- Holds one overhung roller that carries the slack upper run of a crawler chain on a tunnel excavator.
- Datum: the roller's axis, where it meets the bracket's mounting face.
- The roller's round flange, 96 mm across, sits on that face. It has two M12 threads, 33 mm either side of the axis on a level line.
- The middle of the chain runs 165 mm out from the face.
- Below is a flat steel deck, its top 95 mm under the axis. The bracket stands on it. The deck ends 5 mm out from the mounting face, against the track beam, whose rounded edge rises 35 mm above the deck.
- The track shoes pass 150 mm above the axis.
- Load: 8 kN downward at the middle of the chain, which is half the upper run with a factor of five for shocks and stones.
- Wet, gritty, never cleaned.
- 40 a year.

The load hangs well outside the bracket, so bending across the plate decides its thickness. I use 30 mm S355, cut from plate and welded upright on the deck. The load then acts 180 mm from the plate's middle: 8 kN × 0.18 m = 1.44 kNm.

The foot is 170 mm long. Its modulus is 170 × 30² / 6 = 25,500 mm³, which gives 56 N/mm². Level with the screws about 93 mm of steel is left between and beside the holes, and even the whole moment there would give 103 N/mm².

The track beam leaves no room for a torch at the front of the foot, so a 10 mm fillet runs along the back and round both ends. The plate tips about its front edge and pulls on the back seam with 8 kN × 165 / 30 = 44 kN. On 170 mm of seam with a 7 mm throat that is 37 N/mm².

The sides run straight from the foot to a round head of 58 mm radius. That backs the whole 96 mm flange and stays far below the shoes. Two 13.5 mm holes take the M12 screws from behind. There are no bends, pockets or ledges to hold mud, and the part needs only cutting and drilling before it is welded.

The part in CadQuery (millimetres):

```python
"""Carrier bracket. The origin lies on the roller's axis in the middle of the plate, 15 behind the mounting face; z is up."""

import math
import cadquery as cq

CLEAR = {4: 4.5, 6: 6.6, 8: 9, 10: 11, 12: 13.5, 16: 17.5, 20: 22}
CARRIER_Z = 660
CARRIER_BOLT = 33
BRACKET_Y = (-195, -165)
DECK_Z = (545, 565)

half_width, radius = 85, 58
bottom = DECK_Z[1] - CARRIER_Z

# The flanks run from the bottom corners tangentially into the round top.
angle = math.atan2(bottom, half_width) + math.acos(radius / math.hypot(half_width, bottom))
tangent_x, tangent_z = radius * math.cos(angle), radius * math.sin(angle)

result = (
    cq.Workplane("XZ")
    .moveTo(-half_width, bottom)
    .lineTo(half_width, bottom)
    .lineTo(tangent_x, tangent_z)
    .threePointArc((0, radius), (-tangent_x, tangent_z))
    .close()
    .pushPoints([(CARRIER_BOLT, 0), (-CARRIER_BOLT, 0)])
    .circle(CLEAR[12] / 2)
    .extrude((BRACKET_Y[1] - BRACKET_Y[0]) / 2, both=True)
)
```
